The radio of a toy's remote works best with the end of its wire antenna outside the case. A cover for that end is needed. Distances run along its axis from midway between the remote's two sticks, outward.

- Wire: 0.6 mm thick, on the axis, with its free end at 28.8 mm. Nothing conducting may surround it.
- Opening in the case: 11.3 mm round. The case's seam splits it into two halves, which close round the part.
- The case's outer surface is at 16.6 mm on the axis, with a wall of 1.6 mm. Away from the axis the wall curves inward: 6.3 mm off it, the inner face is at about 13.7 mm toward the case's back and 14.4 mm toward its front.
- Inside, a rib 10 mm wide stands on the case's back with its face at 12 mm. It ends 2.5 mm short of the axis, so the wire can pass.
- Children will pull at it: allow 50 N along the axis. No edge or point may hurt.
- It need not move or turn.
- Yearly need: 100,000.

Because the opening splits in half, the part can be trapped, with no glue or screw. A flange of 12.6 mm sits inside the 11.3 mm opening, between wall and rib, and can't pass either way. The case's wall curves, so the flange doesn't bear all round. If a quarter of it takes the 50 N, its root sees 50/(0.25 x π x 11.2 x 1.3) = 4.4 N/mm² in shear.

ABS doesn't conduct, so it lets the radio signal through. The part is moulded along its axis with the gate on the flange, where the mark is hidden.

- The base is 11.2 mm across, which leaves 0.05 mm all round in the opening.
- Outside the case it narrows through a cone to a rod of about 7 mm.
- It is hollow, with walls of 1.2 to 1.3 mm. That avoids sink marks in the thick base and makes room for the wire. The bore ends at 28.9 mm, just past the wire's end.
- The tip, at 30.2 mm, is rounded with a 2.9 mm radius.

The model, in build123d:

```python
"""Antenna stub."""

import math
from functools import cache
from build123d import *

STUB_D, STUB_BASE_D, STUB_Y = 7.0, 11.2, (12.2, 13.5, 17.4, 20.6, 30.2)  # flange, base, cone, rod, tip


def turned(profile, rounds=(), at=(0, 0)):
    """A solid of revolution about z from (radius, z) corners; rounds: (corner's number, radius)."""
    face = Face(Wire.make_polygon([(r, 0, z) for r, z in profile]))
    for k, radius in rounds:
        face = face.fillet_2d(radius, [min(face.vertices(), key=lambda v: math.dist((v.X, v.Z), profile[k]))])
    return Pos(*at) * Solid.revolve(face, 360, Axis.Z)


@cache
def make_antenna_stub():
    """Along z: heights are the brief's distances, with z = 0 midway between the remote's sticks."""
    flange, base, taper, rod, tip = STUB_Y
    r, big = STUB_D / 2, STUB_BASE_D / 2
    with BuildPart() as stub:
        add(turned([(0, flange), (big + 0.7, flange), (big + 0.7, base), (big, base), (big - 0.1, taper), (r + 0.2, rod), (r - 0.1, tip), (0, tip)], [(6, r - 0.6)]))
        add(turned([(0, flange), (big - 1.2, flange), (big - 1.4, taper - 0.4), (r - 1.1, rod - 0.4), (r - 1.4, tip - 1.3), (0, tip - 1.3)], [(4, r - 1.8)]), mode=Mode.SUBTRACT)
    return stub.part


result = make_antenna_stub()
```
